- Links the end of a drone's rear wing to the top of its front wing, as a smooth, upright surface in the airstream.
- Datum: x from the nose, y from the centreline, z from the floor, in mm.
- Rear wing: ends at y 925, z 606. Section NACA 3413, nose at x 984, chord 115, with skins 0.75 thick added outside it. Toward the end, its leading edge sweeps forward by 22.5° and its trailing edge by 29°. Its last 12 mm is empty inside.
- A 10 mm carbon tube runs through that empty end to x 1019, y 926, z 609, swept forward 21°.
- Front wing: two 10 mm bosses at x 730 and 758, y 900, with their seats at z 320. M4 screws rise 9 mm above them. The wing slopes up by 1° outward. Its section at y 900 is NACA 3413 too: nose at x 605, chord 206 at z 301, again with skins 0.75 thick added outside it. Its leading edge sweeps back by 19.5° and its trailing edge by 12.5°.
- Load: 45 N up or down from the rear wing's end.
- Rain, salt air and sun.
- 20 a year.

The section turns through 90° on its way down and moves some 300 mm forward. At 20 a year, sintered PA12 with paint is the way to get that shape without a mould. It is drawn leaning by 10°, so that it lies corner to corner in the printer.

At the top, a 12 mm spigot fits inside the rear wing's skins, and a 10.2 mm bore takes the end of the carbon tube. Both are bonded. The blade between is about 15.5 mm thick and hollow, with 1.6 mm walls.

The foot thickens to about 21% of its chord and is solid below z 338. The load acts about 275 mm behind the screws, and 45 x 275 = 12.4 N m, so the M4 inserts need full material round them. Two 10.6 mm pockets drop over the wing's bosses and place the foot. Elsewhere it clears the wing's skin by 0.2 mm, so it seats on the bosses alone. A 5 mm hole between the screws lets the powder out.

CAD program (CadQuery, mm):

```python
"""Right joiner."""

import math
import cadquery as cq

X = cq.Vector(1, 0, 0)
Z = cq.Vector(0, 0, 1)


def sin(angle):
    return math.sin(math.radians(angle))


def cos(angle):
    return math.cos(math.radians(angle))


def tan(angle):
    return math.tan(math.radians(angle))


SKIN = 0.75
CONE_WALL = 1.6
BOND = 0.2
INSERT_LENGTH = {3: 4, 4: 8, 5: 9}  # heat-set inserts, in holes of d + 1
THICK, CAMBER = 0.13, 0.03  # NACA 3413
WING = cq.Location((0, 0, 285), (1, 0, 0), 1)
WING_LE, WING_TE, LE_SWEEP, TE_SWEEP = 286, 611, 19.5, 12.5
SPIGOT = 12
FOOT_Y, FOOT_SCREWS_X, FOOT_SEAT, BOSS_D = 900, (730, 758), 19, 10
REAR_Z = 606
REAR = cq.Location((0, 0, REAR_Z))
REAR_LE, REAR_TE, KINK_Y, KNEE_Y, REAR_LE_SWEEP, REAR_TE_SWEEP = 1193, 1379, 421, 925, 22.5, 29
OUTER_SPAR = ((1184, 497, 3.3), 21, 10, 8, 460)  # inner end, sweep, outside, bore, length
JOINER = [(934, 604, 20, 978, 117, 0.13), (942, 599, 45, 970, 117, 0.13), (947, 590, 70, 959, 117, 0.13), (950, 575, 86, 943, 117, 0.12),
          (954, 550, 90, 918, 117, 0.12), (957, 515, 90, 884, 117, 0.12), (957, 475, 90, 845, 117, 0.12), (951, 435, 90, 806, 117, 0.12),
          (938, 395, 90, 767, 117, 0.12), (919, 360, 90, 733, 117, 0.13), (905, 336, 90, 708, 118, 0.16), (899, 318, 90, 688, 120, 0.21),
          (897, 298, 90, 666, 123, 0.24)]
JOINER_HOLLOW, JOINER_LEAN = (338, 592), 10  # its own frame leans, so that it lies corner to corner in the printer


def box(x0, x1, y0, y1, z0, z1):
    return cq.Solid.makeBox(x1 - x0, y1 - y0, z1 - z0, cq.Vector(x0, y0, z0))


def rod(at, along, d, length):
    return cq.Solid.makeCylinder(d / 2, length, cq.Vector(at), along)


def insert_hole(at, into, d):
    return rod(at, into, d + 1, INSERT_LENGTH[d] + 3)


def ordinates(u, thick=THICK, camber=CAMBER):
    """Camber line and half thickness of a NACA four-digit section at u of its chord."""
    half = 5 * thick * (0.2969 * math.sqrt(u) - 0.126 * u - 0.3516 * u**2 + 0.2843 * u**3 - 0.1036 * u**4)
    return camber * (1 - ((u - 0.4) / (0.4 if u < 0.4 else 0.6)) ** 2), half


def foil_curve(nose, chord, side, out, up=Z, thick=THICK, camber=CAMBER, upto=1.0):
    """The upper (side 1) or lower (-1) curve of an aerofoil, offset outward."""

    def bare(t):
        line, half = ordinates(t * t, thick, camber)
        return cq.Vector(t * t * chord, (line + side * math.copysign(1, t) * half) * chord, 0)

    def spot(t):
        way = (bare(t + 1e-4) - bare(t - 1e-4)).normalized()
        p = bare(t) + cq.Vector(-way.y, way.x, 0) * (side * out)
        return cq.Vector(nose) + X * p.x + up * p.y

    steps = [math.sqrt(upto) * k / 12 for k in range(13)]
    ends = [(spot(t + 1e-3) - spot(t - 1e-3)) * (1 / 2e-3) for t in (steps[0], steps[-1])]
    return cq.Edge.makeSpline([spot(t) for t in steps], tangents=ends, parameters=steps, scale=False)


def foil(nose, chord, out=SKIN, **form):
    """A closed aerofoil. With out <= 0 it stops short of the trailing edge."""
    form.setdefault("upto", 1.0 if out > 0 else 0.9)
    upper, lower = (foil_curve(nose, chord, side, out, **form) for side in (1, -1))
    return cq.Wire.assembleEdges([upper, cq.Edge.makeLine(upper.endPoint(), lower.endPoint()), lower])


def front_wing(y):
    """Nose and chord of the front wing at y."""
    nose = WING_LE + y * tan(LE_SWEEP)
    return cq.Vector(nose, y, 0), WING_TE + y * tan(TE_SWEEP) - nose


def rear_wing(y):
    outboard = max(abs(y) - KINK_Y, 0)
    nose = REAR_LE - outboard * tan(REAR_LE_SWEEP)
    return cq.Vector(nose, y, 0), REAR_TE - outboard * tan(REAR_TE_SWEEP) - nose


def panel(wing, y0, y1, out=-BOND, **form):
    """A length of wing: as given, the core that is glued between the skins."""
    return cq.Solid.makeLoft([foil(*wing(y), out, **form) for y in (y0, y1)], True)


OUTER_SPAR_WAY = cq.Vector(-sin(OUTER_SPAR[1]), cos(OUTER_SPAR[1]), 0)


def make_joiner():
    """The downturned end of the rear wing, which stands on the front wing."""
    nose, chord = rear_wing(KNEE_Y)
    rows = [(KNEE_Y, REAR_Z, 0, nose.x, chord, THICK), *JOINER]

    def cut(row, out, **form):
        y, z, turn, x, length, thick = row
        return foil((x, y, z), length, out, up=cq.Vector(0, sin(turn), cos(turn)), thick=thick, camber=CAMBER * (1 - turn / 90), **form)

    room = cq.Workplane(obj=cq.Solid.makeLoft([cut(row, SKIN - CONE_WALL, upto=0.84) for row in rows])).intersect(
        cq.Workplane(obj=box(600, 1200, FOOT_Y - 40, FOOT_Y + 100, *JOINER_HOLLOW))
    )
    fitted = (
        cq.Workplane(obj=cq.Solid.makeLoft([cut(row, SKIN) for row in rows]))
        .cut(room)
        .union(cq.Workplane(obj=panel(rear_wing, KNEE_Y - SPIGOT, KNEE_Y, upto=0.8).moved(REAR)))
        .cut(cq.Workplane(obj=panel(front_wing, FOOT_Y - 40, FOOT_Y + 40, SKIN + BOND).moved(WING)))
        .cut(cq.Workplane(obj=box(600, 900, FOOT_Y - 40, FOOT_Y + 40, -30, 3).moved(WING)))
        .cut(cq.Workplane(obj=rod(OUTER_SPAR[0], OUTER_SPAR_WAY, OUTER_SPAR[2] + BOND, OUTER_SPAR[4] + 1).moved(REAR)))
    )
    for x in FOOT_SCREWS_X:
        seat = (x, FOOT_Y, FOOT_SEAT)
        for shape in (rod(seat, cq.Vector(0, 0, -1), BOSS_D + 0.6, 30), insert_hole(seat, Z, 4)):
            fitted = fitted.cut(cq.Workplane(obj=shape.moved(WING)))
    vent = rod((sum(FOOT_SCREWS_X) / 2, FOOT_Y + 1, 0), cq.Vector(0, 0.2, 1), 5, 42)  # lets the powder out
    fitted = fitted.cut(cq.Workplane(obj=vent.moved(WING)))
    return fitted.rotate((0, 0, 0), (0, 1, 0), -JOINER_LEAN)


result = make_joiner()
```
